On a handheld plastic extruder the side handle sits close to the hot barrel. This part covers the barrel's root and is also what the handle turns on. Distances run forward from the last cooling fin.

- Support: the aluminium cooling body offers two lands of Ø71.9, at 0 to 9 and 33 to 46 mm, with a deep waist between.
- Inside: the barrel's flange, Ø59 and about 230 °C, at 49 to 55; heater leads up to 35 mm from the axis. The first heater's jacket starts at 64.
- Handle collar: bore 78.2, from 9 to 50 mm. It turns through 256° and is locked by an M10 stud that presses inward at 26 mm with an estimated 2 kN. The user pushes on the handle with up to 200 N.
- The handle must stay comfortable to hold.
- It must come off for work on the barrel's screws.
- 1,000 pieces a year.

A plain tube does both jobs: Ø78 outside for the collar, 72 inside for the lands, 63 mm long so that it ends just short of the heater's jacket. It is turned from 6061 aluminium, which leads heat back into the cooling body. The outside is nickel-plated because the collar turns on it.

The front rim takes the barrel's heat. Four slots, 5 mm wide, part it from the rest at 52 mm, just ahead of the collar. They let hot air out and leave four bridges about 12 mm wide, a fifth of the circumference, for heat to creep back through.

Four M3 countersunk screws hold the tube, two in each land. Their heads lie 0.2 mm below the surface, so the collar passes over the front pair. The 3 mm wall leaves about 1.1 mm under each countersink. The stud presses on that wall between the lands, where nothing backs it; denting is to be tested.

The part in build123d (millimetres):

```python
"""Barrel guard.

Stations (_X, and the screws' x) count from the tool's rear end. The last cooling fin lies at GUARD_X;
the part is built forward from there along its own z, with x to the tool's left and y up.
"""

from math import cos, radians, sin
from build123d import *

GUARD_X, GUARD_END_X, GUARD_D, GUARD_BORE = 455, 518, 78, 72
GUARD_SLOT_X, GUARD_SLOT_WIDTH, GUARD_SLOT_ARC, GUARD_SLOT_CIRCLE, GUARD_SLOT_END_D = 507, 5, 46, 85, 20
GUARD_SCREWS = [(x, angle) for x in (459.5, 497) for angle in (16, 164)]
FORWARD = (1, 0, 0)
LEFT = (0, 1, 0)
UP = (0, 0, 1)


def station(x, y=0, z=0):
    """The plane across the tool at x, looking forward."""
    return Plane((x, y, z), x_dir=LEFT, z_dir=FORWARD)


def polar(diameter, count, start=0):
    return [(diameter / 2 * cos(radians(start + 360 * k / count)), diameter / 2 * sin(radians(start + 360 * k / count))) for k in range(count)]


def seen_from(frame, plane):
    """The plane in the coordinates of a piece that is built on frame."""
    return Plane(frame.location.inverse() * plane.location)


def outline(points, plane=Plane.XY, radius=0):
    with BuildSketch(plane) as sketch:
        turn = sum(a[0] * b[1] - a[1] * b[0] for a, b in zip(points, [*points[1:], points[0]]))
        Polygon(*(points if turn > 0 else points[::-1]), align=None)
        if radius:
            fillet(sketch.vertices(), radius)
    return sketch.sketch


def turned(profile, mode=Mode.ADD):
    """Revolves a profile of (diameter, z) about z; it is closed along the axis, and a third number rounds a corner."""
    with BuildSketch(Plane.XZ) as section:
        add(outline([(0, profile[0][1]), *((d / 2, z) for d, z, *_ in profile if d), (0, profile[-1][1])]))
        for d, z, radius in (corner for corner in profile if len(corner) == 3):
            fillet(section.vertices().sort_by_distance((d / 2, z))[0], radius)
    return revolve(section.sketch, Axis.Z, mode=mode)


def boss(d, at, way, length, end_d=None, mode=Mode.ADD):
    plane = Plane(at, z_dir=way)
    add(Solid.make_cone(d / 2, end_d / 2, length, plane) if end_d else Solid.make_cylinder(d / 2, length, plane), mode=mode)


def drill(d, at, way, depth, end_d=None):
    boss(d, at, way, depth, end_d, Mode.SUBTRACT)


def holes(d, places, z0, z1):
    """Holes along z at places (x, y)."""
    add([Solid.make_cylinder(d / 2, z1 - z0, Plane((x, y, z0))) for x, y in places], mode=Mode.SUBTRACT)


def guard_screw_plane(x, angle):
    out = Vector(0, *polar(2, 1, angle)[0])
    return Plane(out * (GUARD_D / 2 - 0.2) + (x, 0, 0), z_dir=out)


GUARD_SLOT_STARTS = [45 + 90 * k - GUARD_SLOT_ARC / 2 for k in range(4)]
GUARD_OUTSIDE = [(GUARD_D - 1, 0), (GUARD_D, 0.5), (GUARD_D, GUARD_END_X - GUARD_X - 0.5), (GUARD_D - 1, GUARD_END_X - GUARD_X)]

with BuildPart() as part:
    turned(GUARD_OUTSIDE)
    holes(GUARD_BORE, [(0, 0)], 0, GUARD_END_X - GUARD_X)
    with BuildSketch(Plane.XY.offset(GUARD_SLOT_X - GUARD_X)):  # slots let the barrel's heat out before it reaches the handle
        for start in GUARD_SLOT_STARTS:
            SlotArc(Edge.make_circle(GUARD_SLOT_CIRCLE / 2, start_angle=start, end_angle=start + GUARD_SLOT_ARC), GUARD_SLOT_END_D)
    extrude(amount=GUARD_SLOT_WIDTH, dir=UP, mode=Mode.SUBTRACT)
    for place in GUARD_SCREWS:
        head = seen_from(station(GUARD_X), guard_screw_plane(*place))
        drill(3.4, head.origin, -head.z_dir, 4)
        drill(7.7, head.offset(0.5).origin, -head.z_dir, 2.35, 3)  # countersink for ISO 10642 M3

result = part.part
```
